Needed: 20,000 gears a year that turn a camera head at a fifth of a pinion's speed, with 1.2 N m running and 1.58 N m at stall, unlubricated and without play on their shaft. The brass pinion has 12 teeth of module 0.8, 20° pressure angle and +0.4 profile shift, 28.8 mm away, and its teeth span −0.1 to 8.4 mm from the gear's lower tooth face. The shaft is 11.99 mm with two flats 10 mm apart that end at 7.9 mm; a circlip below at 1.3 mm and a wave washer above at 8.8 mm bound the hub, and a lever's hub stands 25.9 mm from the shaft's axis.

Five to one from 12 teeth means 60 teeth. A profile shift of −0.4 cancels the pinion's, so the 28.8 mm centres stay standard. Acetal runs dry against brass, and injection moulding makes the teeth, hub and flats in one shot.

At stall the teeth see 1.58 / 0.9 / 0.024 = 73 N. The negative shift and the backlash thin the teeth at the root, to 1.45 mm, which lowers the form factor from the 0.42 of 60 standard teeth to about 0.29. Over an 8 mm face that is 73 / (8 × 0.8 × 0.29) = 39 MPa at the root, against a yield of about 65 MPa for acetal: acceptable for short blockages. Backlash is 0.15 mm on this gear.

Rim and 17 mm hub are joined by a 2 mm web with six ribs, rather than a solid disc that would sink and pull the teeth out of round. Corners at the web are rounded by 0.9 mm. The bore is 0.08 mm tight on the shaft and its flats, so no play adds to that of the teeth. Its last millimetre is round, because the shaft's flats end there. The hub fills the 7.5 mm between circlip and washer.

The part in build123d (millimetres):

```python
"""Output wheel."""

from math import acos, cos, degrees, pi, radians, sin, tan
from build123d import *

UP = (Align.CENTER, Align.CENTER, Align.MIN)
DOWN = (Align.CENTER, Align.CENTER, Align.MAX)
DRAFT = 0.7  # on the ribs, the hub's outside and the rim's inside; the shaft's bore is straight
SLOPE = tan(radians(DRAFT))
LEAD_IN = 0.4
RIB = 1.3
WALL_FILLET = 0.9
SPINDLE_D = 11.99
SPINDLE_AF = 10
MODULE = 0.8
WHEEL_TEETH = 60
SHIFT = 0.4
PRESSURE_ANGLE = 20
WHEEL_BACKLASH = 0.15
WHEEL_W, WHEEL_RIM_R, WHEEL_WEB, WHEEL_RIBS = 8, 20.5, 2, 6
HUB_D, HUB_H, HUB_RISE, HUB_NOSE, HUB_PRESS = 17, 7.5, 1.3, 1, 0.08  # tight on the flats, so that the head keeps its aim


def turned(point, angle):
    a = radians(angle)
    return (point[0] * cos(a) - point[1] * sin(a), point[0] * sin(a) + point[1] * cos(a))


def gear_outline(teeth, shift, backlash):
    """Involute spur teeth, one of them on +x."""
    alpha, pitch_r = radians(PRESSURE_ANGLE), MODULE * teeth / 2
    base_r, tip_r, root_r = pitch_r * cos(alpha), pitch_r + MODULE * (1 + shift), pitch_r - MODULE * (1.25 - shift)
    half = (MODULE * (pi / 2 + 2 * shift * tan(alpha)) - backlash) / (2 * pitch_r) + tan(alpha) - alpha
    start_r = max(base_r, root_r + 0.2 * MODULE)
    radii = [start_r, (start_r + tip_r) / 2, tip_r]
    flank = [(r, degrees(half - tan(acos(base_r / r)) + acos(base_r / r))) for r in radii]
    foot = flank[0][1] + degrees(0.15 * MODULE / root_r)
    with BuildSketch(mode=Mode.PRIVATE) as tooth:
        with BuildLine():
            for side in (-1, 1):
                Polyline((root_r - MODULE, 0), turned((root_r, 0), side * foot), turned((start_r, 0), side * flank[0][1]))
                ThreePointArc([turned((r, 0), side * a) for r, a in flank])
            ThreePointArc([turned((tip_r, 0), side * flank[-1][1]) for side in (-1, 0, 1)])
        make_face()
    with BuildSketch(mode=Mode.PRIVATE) as sketch:
        Circle(root_r)
        with PolarLocations(0, teeth):
            add(tooth.sketch)
    return sketch.sketch


def boss(places, z, diameter, height, mode=Mode.ADD):
    """Drafted round bosses or cored holes from level z, upward or (negative height) downward."""
    plane = Plane.XY.offset(z)
    with BuildSketch(mode=Mode.PRIVATE) as sketch:
        with Locations(*places):
            Circle(diameter / 2)
    return extrude(plane * sketch.sketch, amount=height, taper=DRAFT, mode=mode)


def pilot_holes(places, z, diameter, depth, drafted=False):
    """Screw or pin holes with a lead-in at level z, going down or (negative depth) up; a drafted one has its size half way."""
    flare = abs(depth) * SLOPE / 2
    with Locations(*[Pos(*p, z) * Rot(180 * (depth < 0), 0, 0) for p in places]):
        if drafted:
            Cone(diameter / 2 - flare, diameter / 2 + flare, abs(depth), align=DOWN, mode=Mode.SUBTRACT)
        else:
            Cylinder(diameter / 2, abs(depth), align=DOWN, mode=Mode.SUBTRACT)
        Cone(diameter / 2, diameter / 2 + LEAD_IN, LEAD_IN, align=DOWN, mode=Mode.SUBTRACT)


def ribs(count, start, inner, outer, z, height, width=RIB):
    """Drafted radial ribs from level z, upward or (negative height) downward."""
    with BuildSketch(mode=Mode.PRIVATE) as sketch:
        with PolarLocations((inner + outer) / 2, count, start):
            Rectangle(outer - inner, width)
    return extrude(Plane.XY.offset(z) * sketch.sketch, amount=height, taper=DRAFT)


def floors(part, z):
    """The level faces at z, on which ribs, bosses and walls stand; the largest comes last."""
    return part.faces().filter_by(Plane.XY).filter_by_position(Axis.Z, z - 0.01, z + 0.01).sort_by(SortBy.AREA)


web, hub_top = WHEEL_W - WHEEL_WEB, HUB_RISE + HUB_H
bore = SPINDLE_D - HUB_PRESS
with BuildPart() as wheel:
    Cylinder(WHEEL_RIM_R + 1.5, WHEEL_W, align=UP)
    boss([(0, 0)], 0, 2 * WHEEL_RIM_R, web, Mode.SUBTRACT)
    boss([(0, 0)], web, HUB_D, HUB_RISE - web)
    boss([(0, 0)], WHEEL_W, HUB_D, hub_top - WHEEL_W)
    ribs(WHEEL_RIBS, 0, HUB_D / 2 - 1, WHEEL_RIM_R + 0.5, web, -WHEEL_WEB)
    fillet(floors(wheel, web).edges(), WALL_FILLET)
    with BuildSketch(Plane.XY.offset(HUB_RISE)):
        Circle(bore / 2)
        Rectangle(bore, SPINDLE_AF - HUB_PRESS, mode=Mode.INTERSECT)
    extrude(amount=HUB_H, mode=Mode.SUBTRACT)
    pilot_holes([(0, 0)], hub_top, bore, HUB_NOSE)
    with BuildSketch():
        add(gear_outline(WHEEL_TEETH, -SHIFT, WHEEL_BACKLASH))
        Circle(WHEEL_RIM_R + 1, mode=Mode.SUBTRACT)
    extrude(amount=WHEEL_W)

result = wheel.part
```
